Design the piece that carries a track's drive sprocket on its shaft. Measured outward from the shaft's shoulder, the 25 mm shaft ends at 44.5 mm, where a 34 mm washer and an end screw clamp whatever sits on it. An 8 × 7 × 40 mm parallel key lies in the shaft, centred at 22.5 mm, with its top 15.5 mm from the axis. The sprocket is a 15 mm aluminium plate with a 44.2 mm bore and four 9 mm holes on a 60 mm circle; its inner face must stand at 10 mm. Torque peaks at 130 N m in either direction, in mud and wet. Sprockets wear and are replaced from outside. The yearly need is 200.

At 130 N m the key pushes with 130 / 0.0125 = 10.4 kN. On 3 mm of height and 32 mm of straight length that is 108 MPa, reversing at every change of direction. C45 steel takes it with margin, so the sprocket can stay aluminium while the keyway is steel.

The hub is turned, and the keyway is broached through. Its length is 45 mm, 0.5 mm more than the shaft offers, so the end washer clamps the hub and not the shaft's end.

A 10 mm flange puts the sprocket's face in place, and the 44 mm barrel centres it. The flange is 76 mm across, which leaves 4 mm of metal outside the M8 threads and 4 mm between them and the barrel. Each screw carries 130 / (4 × 0.03) = 1.1 kN. The threads are in the hub, so a worn sprocket comes off from outside. Above the keyway 6.2 mm of wall remains.

The part in CadQuery (millimetres):

```python
"""Sprocket hub."""

import cadquery as cq

SPROCKET_PCD = 60
SHAFT_D = 25
HUB_L, HUB_D, HUB_FLANGE, HUB_FLANGE_T = 45, 44, 76, 10
KEY_W = 8
KEY_TOP = 15.8

flange = cq.Workplane("XY").circle(HUB_FLANGE / 2).extrude(HUB_FLANGE_T).faces("|Z").edges().chamfer(0.5)
boss = cq.Workplane("XY").circle(HUB_D / 2).extrude(HUB_L).faces(">Z").edges().chamfer(1)
bore = cq.Workplane("XY").circle(SHAFT_D / 2).extrude(HUB_L)
keyway = cq.Workplane("XY").box(KEY_TOP, KEY_W, HUB_L, centered=(False, True, False))

hub = flange.union(boss).cut(bore)
hub = hub.edges(cq.selectors.RadiusNthSelector(0)).chamfer(0.5)  # both ends of the bore
hub = hub.cut(keyway)
hub = (
    hub.faces("<Z")
    .workplane(origin=(0, 0, 0))
    .polarArray(SPROCKET_PCD / 2, 45, 360, 4)
    .hole(8)  # M8
)

result = hub
```
